- One of two upright walls of a grapple's frame; it holds one end of both shell pivots.
- Datum: midpoint between the pivots, x outward, y up.
- Pivot bosses: 48 mm in diameter at x ±150, y 0, each with a 66 mm rim against the outer face.
- Top plate: underside at y 156. Blocks under it lie against this wall out to x ±87.
- Bottom plate: upper face at y −38, 230 mm long.
- A cover, 150 × 100 mm and 3 mm thick, centred at y 63, held by M10 × 16 screws at 130 × 80 mm on 2 mm washers. A hand must reach the cylinder behind it.
- With the shells shut, a pin with a 34 mm head at x −194, y 38 must slide out past the wall. The wall is also used turned round.
- Load: up to 90 kN outward at one boss.
- 400 a year.

Everything this wall meets lies in one plane, so it is a flat laser-cut blank, 8 mm S355, with no bends. Both walls are the same piece, because the outline is symmetrical.

The noses have a 33 mm radius, equal to the boss's rim. The holes are 48.3 mm, which leaves 0.3 mm for fitting the bosses before welding; the accurate bores come later, in line through the whole frame.

The upper edge is 188 mm long, just past the blocks under the top plate. From there the ends slope out to the noses. At the height of the pin the edge is at x 165, which leaves about 7 mm beside the pin's head, so the pin comes out without opening the frame.

The window is 106 × 84 mm with 12 mm corners, large enough for a hand and fully covered. The cover's screws have 11 mm left under washer and cover, so they use the full 8 mm of tapped plate.

CAD program (build123d, mm):

```python
"""Frame side."""

from math import asin, atan2, cos, degrees, dist, hypot, radians, sin
from build123d import *

def polar(radius, angle, centre=(0, 0)):
    return (centre[0] + radius * cos(radians(angle)), centre[1] + radius * sin(radians(angle)))


M10 = (10, 1.5, 8.5)
PIVOT_X = 150
SIDE_T = 8
NOSE_R = 33
SIDE_UP, SIDE_DOWN, SIDE_TOP_L, SIDE_BOTTOM_L = 156, 38, 188, 236
COVER_UP = 63
COVER_PITCH = (130, 80)
WINDOW = (106, 84, 12)
BOSS_D = 48
WELD_PLAY = 0.3


def outline(circles):
    """The face inside a band laid anticlockwise round circles (x, y, r): r = 0 is a corner, r < 0 a hollow."""
    runs = []
    for (x0, y0, r0), (x1, y1, r1) in zip(circles, circles[1:] + circles[:1]):
        heading = degrees(atan2(y1 - y0, x1 - x0) - asin((r1 - r0) / hypot(x1 - x0, y1 - y0)))
        runs.append((polar(r0, heading - 90, (x0, y0)), polar(r1, heading - 90, (x1, y1)), polar(1, heading)))
    with BuildSketch() as sketch:
        with BuildLine():
            for (start, end, heading), (following, _, _) in zip(runs, runs[1:] + runs[:1]):
                Line(start, end)
                if dist(end, following) > 1e-6:
                    TangentArc(end, following, tangent=heading)
        make_face()
    return sketch.sketch


COVER_SCREWS = [(x * COVER_PITCH[0] / 2, y * COVER_PITCH[1] / 2) for x in (-1, 1) for y in (-1, 1)]

with BuildPart() as part:
    with BuildSketch():
        add(outline([(-SIDE_BOTTOM_L / 2, -SIDE_DOWN, 0), (SIDE_BOTTOM_L / 2, -SIDE_DOWN, 0), (PIVOT_X, 0, NOSE_R),
                     (SIDE_TOP_L / 2, SIDE_UP, 0), (-SIDE_TOP_L / 2, SIDE_UP, 0), (-PIVOT_X, 0, NOSE_R)]))
        with Locations((-PIVOT_X, 0), (PIVOT_X, 0)):
            Circle((BOSS_D + WELD_PLAY) / 2, mode=Mode.SUBTRACT)
        with Locations((0, COVER_UP)):
            RectangleRounded(*WINDOW, mode=Mode.SUBTRACT)
            with Locations(*COVER_SCREWS):
                Circle(M10[0] / 2, mode=Mode.SUBTRACT)
    extrude(amount=SIDE_T)

result = part.part
```
